This part carries a robot vacuum cleaner's left drive wheel, motor and gears, and lets the wheel drop by 23°. Positions are forward and up from the axle, in mm; depths are outboard of the motor's face.

- Pivot: 68, −9, on two 4 × 10 pins. The housing's walls are 38 apart, centred on the motor's face.
- Wheel bearing, 5 × 11 × 5: depth −5 to 0. The wheel is inboard.
- Motor: 49, 10, inboard; boss 6.4, two M3 holes 17 apart.
- Gear pins, 2 across: 40.6, 3.7; 33.7, 11.7; 19.6, 4.0. Gears reach depth 13; the axle's is 31.4 across. A cover closes the outboard side.
- Spring: 14 N rearward at 68, 33.
- Stops: a slot in the housing's roof, 26 to 28 up, ends at 72 forward. Its shoulder is at 53.9, depth 3.7 to 7.6.

The wheel carries up to 18 N. 50,000 a year.

The gears need a closed case and the wheel needs an arm, so one moulding does both. Glass-filled nylon keeps the gear centres true under load and holds pressed pins and bearing.

The case is a tub 14 mm deep with a 2 mm floor and walls, open outboard, so that it leaves a two-plate mould. The gear pins stand in seats of 1.98 mm; two are blind, and the motor shuts the one behind it. The bearing's boss projects 5 mm inboard, into the wheel.

Two ribs carry the pivot tube, which is 37.4 mm long and leaves 0.3 mm at each wall. A horn, 8 mm wide and 4.4 mm thick, rises to the spring. Its front flank meets the slot's end when the wheel is up, and a lug beside the spring's hole meets the shoulder at 23°.

At 18 N the upper stop takes (18 × 68 − 14 × 42) / 36 = 18 N, which is light work for the horn. Three ears take the cover's screws.

The part in build123d (millimetres):

```python
"""Left wheel arm: the right one, mirrored.

The origin is on the axle, level with the motor's face; y is up and z outboard.
x is forward while the right arm is drawn, and rearward in the mirrored result.
"""

from math import acos, atan2, cos, degrees, dist, radians, sin, tan
from build123d import *

ADD = Mode.ADD
CUT = Mode.SUBTRACT


def polar(r, angle, centre=(0, 0)):
    return centre[0] + r * cos(radians(angle)), centre[1] + r * sin(radians(angle))


def bearing_to(a, b):
    return degrees(atan2(b[1] - a[1], b[0] - a[0]))


def apex(a, ra, b, rb):
    """The point ra from a and rb from b, left of the line from a to b."""
    d = dist(a, b)
    return polar(ra, bearing_to(a, b) + degrees(acos((ra * ra + d * d - rb * rb) / (2 * ra * d))), a)


DRAFT = 0.7
LEAN = tan(radians(DRAFT))
THIN_WALL = 2
SEAT_LAND = 2.2
SMALL_PILOT = 1.75
SMALL_BOSS = 4.8
KERB_Z = 24
PIN_SEAT = 1.98
PIN_BOSS = 4.3
WHEEL_PIN = (0.2, 16.2)
PINION_TEETH = 12
PINION_MODULE = 0.5
MOTOR_HOLES = 17
MOTOR_BOSS = 6.4


def centres(stage):
    module, pinion, wheel = stage
    return module * (pinion + wheel) / 2


WHEEL_R = 33
ARM_Y, ARM_DEPTH, ARM_DROP = 124, 14, 23
WHEEL_STAGES = [(PINION_MODULE, PINION_TEETH, 30), (0.5, 12, 30), (0.7, 12, 34), (0.8, 12, 38)]  # module, pinion, wheel
MOTOR_AT, PIVOT_AT, HORN_AT = (49, 10), (68, KERB_Z - WHEEL_R), (68, 33)
ARM_LINE = bearing_to((0, 0), MOTOR_AT)
FIRST_AT = polar(centres(WHEEL_STAGES[0]), ARM_LINE + 205, MOTOR_AT)
THIRD_AT = polar(centres(WHEEL_STAGES[3]), ARM_LINE)
SECOND_AT = apex(THIRD_AT, centres(WHEEL_STAGES[2]), FIRST_AT, centres(WHEEL_STAGES[1]))
WHEEL_GEAR_SPANS = [(2.8, 9), (6, 13), (2.6, 13)]  # first, second and third gear along their pins
WHEEL_MOTOR_ANGLE = ARM_LINE + 115
ARM_SCREWS = [(-22.2, 0), (36, -11), (66.5, 11)]
PIVOT_D, PIVOT_PIN, PIVOT_LENGTH, HORN_WIDTH, HORN_T = 4, 10, 45, 8, 4.4
STOP_LUG, STOP_LUG_Z = (2.25, 5.5), 4.4  # at full drop: how far its face is before the horn's hole, and how far it runs down; its tip
HOUSING = (-38, 77, 103, 145)


def rect(x0, x1, y0, y1, r=0):
    with BuildSketch() as s:
        with Locations(((x0 + x1) / 2, (y0 + y1) / 2)):
            Rectangle(abs(x1 - x0), abs(y1 - y0))
        if r:
            fillet(s.vertices(), r)
    return s.sketch


def polygon(points, r=0):
    turning = sum(a[0] * b[1] - a[1] * b[0] for a, b in zip(points, [*points[1:], points[0]]))
    with BuildSketch() as s:
        Polygon(*(points if turning > 0 else points[::-1]), align=None)
        if r:
            fillet(s.vertices(), r)
    return s.sketch


def face_of(edges):
    return Sketch([Face(Wire(edges))])


def hull(*circles):
    """The outline of a band stretched round circles (x, y, r), which are listed anticlockwise."""
    pairs = list(zip(circles, [*circles[1:], circles[0]]))
    normals = [bearing_to(a, b) - degrees(acos((a[2] - b[2]) / dist(a[:2], b[:2]))) for a, b in pairs]
    edges = []
    for k, (a, b) in enumerate(pairs):
        start, sweep = normals[k - 1], (normals[k] - normals[k - 1]) % 360
        edges.append(Edge.make_three_point_arc(*(polar(a[2], start + sweep * f, a) for f in (0, 0.5, 1))))
        edges.append(Edge.make_line(polar(a[2], normals[k], a), polar(b[2], normals[k], b)))
    return face_of(edges)


def link(a, b, d):
    return hull((*a, d / 2), (*b, d / 2))


def copies(sketch, places):
    """The sketch at each (x, y) or (x, y, angle)."""
    return Sketch([f for p in places for f in (Pos(p[0], p[1]) * Rot(Z=p[2] if len(p) > 2 else 0) * sketch).faces()])


def drafted(sketch, z0, z1, mode=ADD, on=Plane.XY, angle=DRAFT):
    """Extrudes a sketch from z0, where it has its size, to z1, narrowing by the draft."""
    root = Plane(on.offset(z0).origin, z_dir=on.z_dir * (1 if z1 > z0 else -1))
    prisms = [Solid.extrude(f, root.z_dir * abs(z1 - z0)) for f in (on.offset(z0) * sketch).faces()]
    add([p.draft([f for f in p.faces() if abs(f.normal_at().dot(root.z_dir)) < 0.5], root, angle) for p in prisms], mode=mode)


def turned(points, mode=ADD, places=((0, 0),)):
    """Revolves a profile of (r, z) about an upright axis at each place."""
    ring = revolve(Plane.XZ * polygon(points), Axis.Z, mode=Mode.PRIVATE)
    add([Pos(*p) * ring for p in places], mode=mode)


def cones(places, d, z0, z1, mode=ADD):
    """Drafted bosses or cored holes, d across at their tip z1."""
    turned([(0, z0), (d / 2 + abs(z1 - z0) * LEAN, z0), (d / 2, z1), (0, z1)], mode, places)


def holes(places, d, z0, z1, lead=0):
    """Plain holes, with a lead-in at z0."""
    way = 1 if z1 > z0 else -1
    mouth = [(d / 2 + lead, z0), (d / 2, z0 + way * lead)] if lead else [(d / 2, z0)]
    turned([(0, z0), *mouth, (d / 2, z1), (0, z1)], CUT, places)


def pilots(places, d, z0, z1):
    """Cored holes for thread-forming screws, which enter at z0."""
    way = 1 if z1 > z0 else -1
    turned([(0, z0), (d / 2 + 0.35, z0), (d / 2, z0 + way * 0.4), (d / 2 - abs(z1 - z0) * LEAN * 0.8, z1), (0, z1)], CUT, places)


def bearing_seat(d, z0, z1, glued=False):
    """A seat that a bearing enters at z0: a lead-in, draft, and a land at the floor that is tight or leaves room for glue."""
    way = 1 if z1 > z0 else -1
    r, land = d / 2 + (0.04 if glued else -0.02), z1 - way * SEAT_LAND
    waist = r + glued * SEAT_LAND * LEAN
    wide = waist + abs(land - z0) * 1.5 * LEAN
    turned([(0, z0), (wide + 0.4, z0), (wide, z0 + way * 0.4), (waist, land), (r, z1), (0, z1)], CUT)


ARM_PINS = [FIRST_AT, SECOND_AT, THIRD_AT]
PIVOT_HALF = ARM_Y - HOUSING[2] - THIN_WALL - 0.3


def motor_screws(centre=(0, 0), angle=0, pitch=MOTOR_HOLES):
    return [polar(pitch / 2, angle + a, centre) for a in (0, 180)]


def arm_outline(out=0):
    return hull((0, 0, 16.8 + out), (*MOTOR_AT, 13 + out))


def arm_ears():
    roots = [(-17.8, 0), (35, -7), (61, 10.5)]
    return Sketch([link(a, b, SMALL_BOSS + 0.4).face() for a, b in zip(roots, ARM_SCREWS)])


def make_right_wheel_arm():
    x, z = PIVOT_AT
    with BuildPart() as p:
        drafted(arm_outline(THIN_WALL), ARM_DEPTH, 0)
        drafted(arm_ears(), ARM_DEPTH, 5)
        # Pivot tube on two ribs, and the horn for the spring
        for root in ((52, -2.5), (61.5, 5)):
            drafted(link(root, PIVOT_AT, 2.6), ARM_DEPTH, 1)
        horn = link(PIVOT_AT, HORN_AT, HORN_WIDTH) + polygon([(52, 20), (52, -3), (x - 1, z - 2), (x - 1, 24)])
        drafted(horn, ARM_DEPTH, ARM_DEPTH - HORN_T)
        # A lug beside the spring ends the drop; its face is upright there
        lug = copies(rect(STOP_LUG[0], HORN_WIDTH, -STOP_LUG[1], 0), [(*HORN_AT, -ARM_DROP)])
        drafted(lug & horn, ARM_DEPTH, STOP_LUG_Z)
        cones([PIVOT_AT], 7.6, ARM_DEPTH, -PIVOT_HALF)
        cones([PIVOT_AT], 7.6, ARM_DEPTH, PIVOT_HALF)
        drafted(arm_outline(), ARM_DEPTH, THIN_WALL, CUT)
        # Seat for a 685 bearing, and bosses for the gear pins
        cones([(0, 0)], 15, 0, -5)
        bearing_seat(11, -5, 0)
        cones([(0, 0)], 9, 0, THIN_WALL, CUT)
        for at, (low, _) in zip(ARM_PINS, WHEEL_GEAR_SPANS):
            cones([at], PIN_BOSS, THIN_WALL, low - 0.15)
            holes([at], PIN_SEAT, low - 0.15, 0, 0.25)
        cones(ARM_PINS[1:], PIN_BOSS, WHEEL_PIN[0], WHEEL_PIN[0] - 0.8)  # the motor shuts the first pin's hole
        holes([MOTOR_AT], MOTOR_BOSS + 0.1, 0, THIN_WALL)
        holes(motor_screws(MOTOR_AT, WHEEL_MOTOR_ANGLE), 3.3, 0, THIN_WALL)
        for way in (1, -1):
            holes([PIVOT_AT], PIVOT_D - 0.04, way * PIVOT_HALF, way * (PIVOT_LENGTH / 2 - PIVOT_PIN), 0.4)
            cones([PIVOT_AT], 3, way * (PIVOT_LENGTH / 2 - PIVOT_PIN), way * 0.8, CUT)
        holes([HORN_AT], 3.5, ARM_DEPTH, ARM_DEPTH - HORN_T)
        pilots(ARM_SCREWS, SMALL_PILOT, ARM_DEPTH, 6.5)
    return p.part


piece = make_right_wheel_arm()
about = Plane.YZ

with BuildPart() as p:
    add(piece)
    mirror(about=about, mode=Mode.REPLACE)

result = p.part
```
